A washing robot needs one small piece for two jobs, four per machine and 1,200 a year. Two of them lie along opposite edges of a thin aluminium hatch, 90 x 103 mm with 9 mm corner radii, that sits on a soft gasket. Each takes two M6 screws 85 mm apart, on a line 9 mm in from the hatch's long edge, and must spread their pressure along that edge. The other two cover pairs of spare M6 threads, also 85 mm apart, on flat painted pads of 116 x 38 mm, until a plant bolts its own equipment there. All are sprayed with oily cleaner and are taken off and refitted over the years.

Both jobs share the 85 mm pitch, so one flat strip with two 6.6 mm holes serves all four places.

On the hatch it has to reach along the whole edge. At 103 mm it is as long as the hatch, and at 17 mm wide its long side lies half a millimetre inside the rim. The screw heads then press on 3 mm of steel instead of denting aluminium sheet, and the gasket gets load between the screws too. On the pads the same strip fits with room to spare.

I choose 304 stainless, left bare: paint would break under the screw heads each time the strip comes off. It is laser cut from 3.04 mm sheet, then deburred, with all edges broken by about 0.3 mm so that it doesn't cut hands or wiping cloths.

The corner radii are 8 mm, to follow the hatch. With 4 mm the strip's two outer corners would jut 1.7 mm past the hatch's rounded ones, where a cloth can catch; 8 mm leaves 0.1 mm.

CAD program (build123d, mm):

```python
"""Short strip."""

from build123d import *

SHEET = 3.04
LID_SCREW = 6
CLEAR = {4: 4.5, 5: 5.5, 6: 6.6, 8: 9, 10: 11, 12: 13.5}


def corners(width, height, x=0, y=0):
    return tuple((x + i * width / 2, y + j * height / 2) for i, j in ((-1, -1), (1, -1), (1, 1), (-1, 1)))


SHORT_STRIP_PITCH = 85
STRIP_SPOTS = ((-SHORT_STRIP_PITCH / 2, 0), (SHORT_STRIP_PITCH / 2, 0))


def outline(points, grow=0, corner=0):
    """A sketch through (x, y) or (x, y, corner radius); a bare number is a circle's radius."""
    with BuildSketch() as sketch:
        if isinstance(points, (int, float)):
            Circle(points + grow)
        else:
            Polygon(*[p[:2] for p in points], align=None)
            for x, y, *own in points:
                if radius := own[0] if own else corner:
                    fillet(sketch.vertices().sort_by_distance((x, y, 0))[0], radius)
            if grow:
                offset(amount=grow)
    return sketch.sketch


shape = outline(corners(SHORT_STRIP_PITCH + 18, 17), corner=8)  # follows the hatch's 9 mm corners
thickness = SHEET
spots = STRIP_SPOTS
d = CLEAR[LID_SCREW]
cutouts = ()

with BuildPart() as part:
    with BuildSketch():
        add(shape)
        for cutout in cutouts:
            add(cutout, mode=Mode.SUBTRACT)
        with Locations(*spots):
            Circle(d / 2, mode=Mode.SUBTRACT)
    extrude(amount=thickness)

result = part.part
```
